Each end of a small greenhouse vehicle needs a support that carries its bumper, and at the front also a scanner's stand; 100 a year, for damp air. With heights from the body's underside and reach from the end panel's face, the panel gives M5 points 136 mm either side of the middle at 68, 104 and 132 mm, and its air slots within 106 mm of the middle must stay open from 54 to 120 mm; the bumper's top face lies at 151 mm, with M6 points 135 mm either side at 115 mm reach, the stand's M4 points lie 87 mm either side at 28 and 83 mm, and the lead of the front bumper's safety edge drops through a 16 mm grommet at 63 mm. Two upright braces, 146 mm either side, fill the corner below for 101 mm out and 89 mm down, and 800 N may press down on the bumper's end, 296 mm sideways.

Pressed down at 115 mm, a bare 3 mm plate 315 mm wide would see 800 × 112 / 472 = 190 MPa at its bend, close to the yield of S235. The braces are therefore made to carry the load, and the shelf is shaped to give them a footing.

It is laser-cut from 3 mm S235 and bent once; with the braces welded in, it is painted against the damp. The top lies on the bumper at 151 mm. The leg runs down the panel, full width to 120 mm, then as two 38 mm ears to 57 mm, behind the whole depth of the braces. Between the ears, 239 mm stays open for the air slots.

The load tries to tip the shelf about the ears' feet. With three screws on each side, the top ones take about 430 N apiece when the load is in the middle. At the bumper's end it puts up to 1,400 N on the nearer one, which M5 still carries. The plate's last stretch, from the braces' ends out to the bumper's bolts, is to be tested at that load.

The 6.5 mm panel holes allow for the bend and the welding. Front and rear are the same piece; the holes for the stand and the lead are simply unused at the rear.

The model, in FreeCAD:

```python
"""Shelf. Carries the bumper, and at the front the scanner's stand. Its leg runs down in two ears, for the braces.
The origin is the middle of the body's underside, with z up; the panel's face lies at y = -277, and the shelf reaches from it toward -y."""

import math

import FreeCAD as App
import Part
from FreeCAD import Vector

UP = Vector(0, 0, 1)
DOWN = Vector(0, 0, -1)
FRONT = Vector(0, -1, 0)
SIDES = (-1, 1)
CLEAR = {3: 3.4, 4: 4.5, 5: 5.5, 6: 6.6, 8: 9}
WIDE = {4: 5, 5: 6.5, 6: 7.5}  # clearance holes that are placed across bends or welds


def spot(x, y, z, way=UP):
    """The place of a screw: the middle of the face under its head, and the way the head looks."""
    return Vector(x, y, z), way


FRAME_T, PANEL_T = 3, 2
TUB_Y = 275
PANEL_W, PANEL_Y = 315, TUB_Y + PANEL_T
PANEL_SCREW_X = 136
SHELF_SCREWS = [spot(s * PANEL_SCREW_X, -PANEL_Y - FRAME_T, z, FRONT) for s in SIDES for z in (68, 104, 132)]
SMALL_GROMMET = (12, 16)
SHELF_Z, SHELF_Y, SHELF_LEG, SHELF_EAR = 154, 402, 34, (38, 97)
BUMPER_Y = 392
BUMPER_BOLT_X = 135
BUMPER_BOLTS = [spot(s * BUMPER_BOLT_X, -BUMPER_Y, SHELF_Z) for s in SIDES]
STAND_SCREWS = [spot(s * 87, y, SHELF_Z - FRAME_T, DOWN) for s in SIDES for y in (-360, -305)]
SCANNER_Y = -340


def drill(shape, spots, d, depth):
    return shape.cut([Part.makeCylinder(d / 2, depth, point, -way) for point, way in spots])


def bent(y, end_y, low_z, z, t):
    """The section of bent sheet: up the face at y from low_z, then along the top at z to end_y, inside radius t."""
    x = -PANEL_W / 2
    bend_y, bend_z = y - 2 * t, z - 2 * t  # the middle of the bend

    def on_bend(r, angle):
        a = math.radians(angle)
        return Vector(x, bend_y + r * math.cos(a), bend_z + r * math.sin(a))

    outer = [on_bend(2 * t, a) for a in (0, 45, 90)]
    inner = [on_bend(t, a) for a in (90, 45, 0)]
    foot = [Vector(x, y - t, low_z), Vector(x, y, low_z)]
    end = [Vector(x, end_y, z), Vector(x, end_y, z - t)]
    edges = [
        Part.LineSegment(foot[0], foot[1]),
        Part.LineSegment(foot[1], outer[0]),
        Part.Arc(*outer),
        Part.LineSegment(outer[2], end[0]),
        Part.LineSegment(end[0], end[1]),
        Part.LineSegment(end[1], inner[0]),
        Part.Arc(*inner),
        Part.LineSegment(inner[2], foot[0]),
    ]
    return Part.Face(Part.Wire([e.toShape() for e in edges]))


p = bent(-PANEL_Y, -SHELF_Y, SHELF_Z - SHELF_EAR[1], SHELF_Z, FRAME_T).extrude(Vector(PANEL_W, 0, 0))
corners = [e for e in p.Edges if abs(e.CenterOfMass.y + SHELF_Y) < 0.01 and abs(e.Length - FRAME_T) < 0.01]
p = p.makeFillet(5, corners)

gap_w = PANEL_W - 2 * SHELF_EAR[0]
gap = Part.makeBox(gap_w, FRAME_T, SHELF_EAR[1],
                   Vector(-gap_w / 2, -PANEL_Y - FRAME_T, SHELF_Z - SHELF_LEG - SHELF_EAR[1]))
gap = gap.makeFillet(6, [e for e in gap.Edges if abs(e.Length - FRAME_T) < 0.01])
p = p.cut(gap)

p = drill(p, SHELF_SCREWS, WIDE[5], FRAME_T)
p = drill(p, BUMPER_BOLTS, CLEAR[6], FRAME_T)
p = drill(p, STAND_SCREWS, WIDE[4], FRAME_T)
p = drill(p, [spot(0, SCANNER_Y, SHELF_Z)], SMALL_GROMMET[1], FRAME_T)

result = p.removeSplitter()
Part.show(result)
```
